Six cables and hoses, up to 10 mm thick and centred on a circle of 17 mm radius, rise from a robot's foot into its hollow swivel axis, and this part must keep them off the edge of the iron hole while they rub and twist by up to 170° either way. The hole is 58 mm in diameter through a flat roof 20 mm thick, and is reached from below; a fixed steel tube with the same bore stands on top of the roof, and screw heads underneath leave a clear circle of 64 mm round the hole. The foot is closed and dry and can be as cold as 5 °C, the lines' rubbing is the only load, and 1,000 are needed a year.

The lines slide on this part for life, so it is acetal, which is smooth and needs no grease. It is turned from tube, as it is round throughout.

The body is 58.08 mm across, so it presses into the hole without screws. The press alone would fail in the cold: acetal shrinks about 0.0001 per kelvin more than iron, so from 20 to 5 °C the body loses 58 × 0.0001 × 15 = 0.09 mm against the hole, more than the 0.08 mm of press, and the liner could drop out and bare the edge. So the body has a groove 3 mm wide and 1 mm deep round its middle, which is filled with epoxy as the liner goes in: acetal hardly bonds, but the epoxy sticks to the degreased iron and keys into the groove. The groove's edges are chamfered by 0.5 mm, which leads the lower half of the body into the hole. A collar 63 mm wide and 4 mm thick stops it against the roof and still passes inside the screw heads. The body is 18 mm long and ends 2 mm below the steel tube, so the collar seats first.

The bore is 52 mm. The outermost line reaches a radius of 22 mm, which leaves 4 mm all round, and the wall is 3 mm, or 2 mm behind the groove. Lines enter from the side, so the lower mouth opens from 52 to 59 mm in three short cones that come close to a radius. The upper end has a 1 mm chamfer.

The model, in build123d:

```python
"""Bore liner."""

from collections import namedtuple
from build123d import *

PRESS = 0.04
CABLE_BORE = 58
Turned = namedtuple("Turned", "outer inner", defaults=[None])  # (radius, z) corners with z rising


def outline(*corners):
    """A polygon through (x, y) corners; a third number rounds that corner."""
    with BuildSketch() as sketch:
        Polygon(*[c[:2] for c in corners], align=None)
        for x, y, radius in (c for c in corners if len(c) > 2):
            fillet(sketch.vertices().sort_by_distance((x, y, 0))[0], radius)
    return sketch.sketch


def spun(corners, plane=Plane.XY, mode=Mode.ADD):
    """Revolves (radius, z) corners about the plane's normal."""
    with BuildPart() as lump:
        revolve(Plane.XZ * outline(*corners), Axis.Z)
    add(plane.location * lump.part, mode=mode)


def steps(z, *lands, edge=0.5, bore=False):
    """The corners of a shaft or bore that starts at z and has (diameter, end) lands, with a lead-in on each open edge unless the land has a third entry."""
    corners, out = [], -1 if bore else 1
    for k, (d, end, *sharp) in enumerate(lands):
        drops = [out * (d - lands[j][0]) / 2 if 0 <= j < len(lands) else 2 * edge for j in (k - 1, k + 1)]
        first, last = (min(edge, drop / 2, (end - z) / 3) if drop > 0.2 and not sharp else 0 for drop in drops)
        corners += [(d / 2 - out * first, z), (d / 2, z + first)] if first else [(d / 2, z)]
        corners += [(d / 2, end - last), (d / 2 - out * last, end)] if last else [(d / 2, end)]
        z = end
    return corners


def turn(profile):
    spun(profile.outer + (profile.inner or [(0, profile.outer[0][1]), (0, profile.outer[-1][1])])[::-1])


# The groove round the body is filled with epoxy, which keys the liner to the iron when the cold takes up the press
BORE_LINER = Turned(steps(-4, (63, 0), (CABLE_BORE + 2 * PRESS, 7.5), (CABLE_BORE - 2, 10.5), (CABLE_BORE + 2 * PRESS, 18), edge=0.8), [(29.5, -4), (27.6, -3.3), (26.4, -1.9), (26, 0), (26, 17), (27, 18)])

with BuildPart() as liner:
    turn(BORE_LINER)

result = liner.part
```
